- Sits on top of a robot's column and carries the neck and both shoulders.
- Datum: the column's top face, axis at x = y = 0, +y rearward.
- Column: 30 x 30 mm aluminium, M8 thread in the middle, M4 threads at x ±11.5, y -11.5.
- Neck unit: feet with M3 screws from above at x ±34, y ±25.5.
- Shoulder units: M3 screws from above at x ±58, y ±19.5. Each unit must come off alone, without a spanner underneath.
- Servo leads rise close behind the column, within x ±22, y 17 to 28.
- Chest shell inside: x ±77, y -37 to 49.
- Loads: 100 N down on the neck; each arm weighs 0.39 kg, its centre up to 316 mm from the axis when raised sideways.
- Dry, hidden, 20 a year.

All the neighbours bolt down onto one level, so a flat plate is enough: 4 mm 5052 aluminium, laser-cut and tumbled, with no bends.

The worst section lies just beside the column, where 46 mm of width remains. A raised arm bends it with 3.8 N x 301 mm = 1.1 N m, and half the neck load adds 50 N x 19 mm = 1.0 N m. Over a section modulus of 46 x 4²/6 = 123 mm³ that is about 17 MPa, far below yield.

The outline is 148 mm long and 62 mm deep, tapering to 46 mm at the shoulders. A notch 48 mm wide, open to the rear, lets the servo leads pass and be laid in from behind. One M8 screw clamps the plate to the column, and two M4 screws stop it turning. Eight M3 clinch nuts pressed in from below let the units be unscrewed from above.

The part in OpenSCAD (millimetres):

```openscad
// Shoulder plate. Here z counts from the ground: the column's top face lies at z = 1031.

$fn = 96;
eps = 0.01;

SIDES = [1, -1];  // left, right
CLEAR_4 = 4.5;
CLEAR_8 = 9;
CLINCH_3 = 4.2;  // shank and its hole
FLEX_GAP = 0.5;
COLUMN_W = 30;
COLUMN_CORNER = 11.5;
SERVO_L = 50;
SERVO_NOSE = 11.5;
SERVO_TAIL = SERVO_L - SERVO_NOSE;
SHOULDER_Z = 1080;
BLOCK_HALF = 23;
BLOCK_FOOT = [50, 6];
BLOCK_SCREW = [19.5, 58];
BLOCK_BOTTOM = -SERVO_TAIL - FLEX_GAP - BLOCK_FOOT[1];

// shoulder plate
PLATE_T = 4;
PLATE_HALF = 74;
PLATE_Y = 31;
PLATE_END = BLOCK_HALF;
PLATE_NOTCH = 24;
PLATE_R = 2;
PLATE_TOP = SHOULDER_Z + BLOCK_BOTTOM;
COLUMN_TOP = PLATE_TOP - PLATE_T;

NECK_HOUSING_FOOT = [26, 40];
NECK_HOUSING_SCREWS = [for (x = SIDES, y = SIDES) [x * 34, y * 25.5]];

// A whole outline from its half, which starts and ends on the middle line.
function mirrored(half) = concat(
    half,
    [for (i = [len(half) - 2 : -1 : 1]) [-half[i][0], half[i][1]]]
);

COLUMN_SCREWS = [[0, 0]];
CLOCKING_SCREWS = [for (s = SIDES) [s * COLUMN_CORNER, -COLUMN_CORNER]];
BLOCK_SCREWS = [for (x = SIDES, y = SIDES) [x * BLOCK_SCREW[1], y * BLOCK_SCREW[0]]];
PLATE_SCREWS = concat(NECK_HOUSING_SCREWS, BLOCK_SCREWS);

// Round holes through the plate, one at each point.
module bore(points, d) {
    for (p = points)
        translate([p[0], p[1], COLUMN_TOP - eps])
            cylinder(d = d, h = PLATE_T + 2 * eps);
}

// Rounds the outer and the inner corners of an outline.
module rounded(r) {
    offset(r = r) offset(delta = -r)
        offset(r = -r) offset(delta = r)
            children();
}

module shoulder_plate() {
    wide = NECK_HOUSING_FOOT[1];
    difference() {
        translate([0, 0, COLUMN_TOP])
            linear_extrude(height = PLATE_T)
                rounded(PLATE_R)
                    polygon(mirrored([
                        [0, -PLATE_Y],
                        [wide, -PLATE_Y],
                        [PLATE_HALF, -PLATE_END],
                        [PLATE_HALF, PLATE_END],
                        [wide, PLATE_Y],
                        [PLATE_NOTCH, PLATE_Y],
                        [PLATE_NOTCH, COLUMN_W / 2],
                        [0, COLUMN_W / 2]
                    ]));
        bore(COLUMN_SCREWS, CLEAR_8);
        bore(CLOCKING_SCREWS, CLEAR_4);
        bore(PLATE_SCREWS, CLINCH_3);
    }
}

shoulder_plate();
```
